A small moulded arm has to be dragged round by friction from a gear's hub until it meets a stop, and then let the hub slip for years. Design the spring that gives this drag.

The arm carries a 2.5 mm peg, 5.6 mm from the hub's axis and parallel to it. The greased plastic hub is 3.68 to 3.8 mm across. Friction is about 0.1. The drag should be near 0.05 N mm: the arm's own weight needs about 0.006 N mm, and more drag only wastes the motor's torque. Along the axis there is 1.05 mm of room, between the arm's ring and a spacer. The spring must stay on the peg while the arm swings 12°. Indoor air; 20,000 pieces a year.

So little drag calls for a soft grip on both sides of the hub, which cancels the side load. A hairpin does this: a coil on the peg and two legs that pinch the hub.

The wire is 0.25 mm hard-drawn stainless 304, which needs no plating. The coil's mean radius is 1.5 mm, so it is 2.75 mm inside and loose on the peg. About two and a half turns at 0.3 mm pitch stack to 0.99 mm, inside the 1.05 mm of room.

The legs are formed 30° closer than they sit. That gives about 0.7 N mm in the coil, or 0.7 / 5.6 = 0.13 N at each leg. Drag is 2 × 0.13 × 0.1 × 1.84 = 0.05 N mm. Bending stress is about 460 MPa, low for this wire.

The legs are 7.1 mm long and pass the hub's centre by 1.35 mm, so they cannot slip off its side.

The model, in CadQuery:

```python
"""Arm spring, drawn as it sits on the hub: it is formed with its legs 30 degrees closer.
The origin is on the peg's axis, in the middle of the wire of the leg next to the arm's ring; the hub's axis is at x = PEG_R.
Hairpin on the arm's peg. Its legs pinch the gear's greased hub with 0.13 N, and drag with 0.05 N mm, eight times the moment of the arm's weight."""

import math
import cadquery as cq


def polar(radius, angle):
    return radius * math.cos(math.radians(angle)), radius * math.sin(math.radians(angle))


FLOAT = 0.25  # end play at each thrust face
SET_FLOAT = 0.1  # the same, between two shoulders of one piece
CAN_L = 15.5
CUP_H = 13.7
COVER_Z = CAN_L + CUP_H
LEVEL_Z = [18.8 + 2.15 * k for k in range(4)]  # rear faces of the clusters' wheels
CLUSTER_WHEEL_T = 1.5
CLUSTER_PINION_L = (2.8, 2.4, 2.4, 2)
CLUSTER_HUB_D = 3.8
PEG_R = 5.6
SPRING_WIRE = 0.25
SPRING_R = 1.5
SPRING_PITCH = 0.3
SPRING_COILS = 2
SPRING_OVERHANG = 1.5
ARM_Z = LEVEL_Z[0] + CLUSTER_WHEEL_T + CLUSTER_PINION_L[0] + SET_FLOAT


def drafted(length, angle=1):
    return length * math.tan(math.radians(angle))


PINCHED_R = CLUSTER_HUB_D / 2 - drafted(COVER_Z - FLOAT - ARM_Z, 0.6)
LEG_SPREAD = math.degrees(math.asin((PINCHED_R + SPRING_WIRE / 2 - SPRING_R) / PEG_R))
LEG_L = PEG_R + SPRING_OVERHANG
SPRING_WRAP = 360 * SPRING_COILS + 180 - 2 * LEG_SPREAD
COIL_START = cq.Vector(*polar(SPRING_R, 90 + LEG_SPREAD), 0)
COIL_END = cq.Vector(*polar(SPRING_R, -90 - LEG_SPREAD), SPRING_PITCH * SPRING_WRAP / 360)
SPRING_TIPS = [end + cq.Vector(*polar(LEG_L, side * LEG_SPREAD), 0) for end, side in ((COIL_START, 1), (COIL_END, -1))]

steps = round(SPRING_WRAP / 20)
coil = [cq.Vector(*polar(SPRING_R, 90 + LEG_SPREAD + SPRING_WRAP * k / steps), COIL_END.z * k / steps) for k in range(steps + 1)]
path = cq.Wire.assembleEdges([
    cq.Edge.makeLine(SPRING_TIPS[0], COIL_START),
    cq.Edge.makeSpline(coil, tangents=[(COIL_START - SPRING_TIPS[0]).normalized(), (SPRING_TIPS[1] - COIL_END).normalized()]),
    cq.Edge.makeLine(COIL_END, SPRING_TIPS[1]),
])
spring = (
    cq.Workplane(cq.Plane(origin=SPRING_TIPS[0], xDir=(0, 0, 1), normal=COIL_START - SPRING_TIPS[0]))
    .circle(SPRING_WIRE / 2)
    .sweep(path, transition="transformed")
)

result = spring
```
